Between a ball bearing and a rack pinion on the same shaft there is a 14 mm gap, through which the pinion must be clamped firmly against the bearing's inner ring. Taking the ring's face as datum, the shaft is 25.01 mm in diameter up to 13 mm and about 22 mm beyond; the pinion's hub, 46 mm across with a 22 mm bore, begins at 14 mm. The inner ring is 33.6 mm outside, and nothing that turns may touch the bearing's seal beyond it. A screw clamps the stack with about 15 kN, and the teeth push along the shaft with up to 1.5 kN either way. We need 80 a year.

The clamping force has to pass through this piece alone, so it is a plain ring exactly as long as the gap, 14 mm. The thicker part of the shaft ends 1 mm earlier and can't take the load from it.

It is turned from 32 mm bright C45 bar, whose outside can stay as supplied and lies 0.8 mm inside the edge of the inner ring. The bore is 25.1 mm: it slides over the journal with 0.09 mm of play and still sits centrally. That leaves 309 mm² of end face, and 15 kN presses on it with 48 MPa, far below what C45 bears. The faces must be parallel, since a wedge would tilt the pinion and bend the shaft as the screw is tightened. The ring is blackened.

The part in CadQuery (millimetres):

```python
"""Pinion spacer."""

import cadquery as cq

RACK = 24
PINION_AT = 40
HUB_LENGTH = 14
SHOULDER = PINION_AT - RACK / 2 - HUB_LENGTH
BEARING_BORE = 25
SPACER_D = 32
SPACER_BORE = BEARING_BORE + 0.1

result = (
    cq.Workplane("XY")
    .circle(SPACER_D / 2)
    .circle(SPACER_BORE / 2)
    .extrude(SHOULDER)
)
```
